- Carries a gear rack along the top of a gantry's welded beam, straight and level.
- Datum: the rack's flat back. The teeth point away from it.
- The rack is 4,599 mm long, 20 mm high and 25 mm deep to the tooth tips; the roots lie 20.5 mm from the back.
- It has ten clearance holes for M5 screws from above, 500 mm apart about its middle and 9 mm from its back. The screws reach 5 mm below the rack.
- The pinion hangs 1 mm lower than the rack, and its teeth come within 21 mm of the datum.
- The beam's top wall is only 4 mm thick, and uneven after welding.
- Load: up to 1,400 N along the rack.
- 60 a year.

Two things call for a strip between rack and beam: a 4 mm wall is too thin for good threads, and a welded beam isn't flat.

The strip is bright S235 flat bar, sawn to 4,600 mm and 25 mm wide. It is welded on, then ground down to 7.5 mm and tapped on the beam, so that heat can't spoil the finished face. The M5 screws find 5 mm of thread in it. Ten of them share 1,400 N, 140 N each.

The height also lifts the rack, so the pinion, which hangs 1 mm lower, stays clear of the beam. The strip itself must keep out of the pinion's way too. It is set back, ending 18.5 mm from the rack's back, 2.5 mm short of the pinion's teeth. The row of threads therefore lies 3 mm off the strip's middle.

The model, in CadQuery:

```python
"""Rack seat.

The origin lies in the middle of the strip's underside. The rack's back stands at y = 6, and its teeth point to -y.
"""

import math
import cadquery as cq

MODULE = 2
TOOTH = math.pi * MODULE
CROSS_TEETH = 732
SEAT_T = 7.5
CROSS_RACK_L = CROSS_TEETH * TOOTH
RACK_SEAT = (25, SEAT_T)
CROSS_SCREWS = range(-2250, 2251, 500)
SEAT_OFFSET = 3  # the seat stands back from the pinion

seat = (
    cq.Workplane("XY")
    .box(2 * round(CROSS_RACK_L / 2), *RACK_SEAT, centered=(True, True, False))
    .faces(">Z")
    .workplane(origin=(0, 0, 0))
    .pushPoints([(x, -SEAT_OFFSET) for x in CROSS_SCREWS])
    .hole(5)
)

result = seat
```
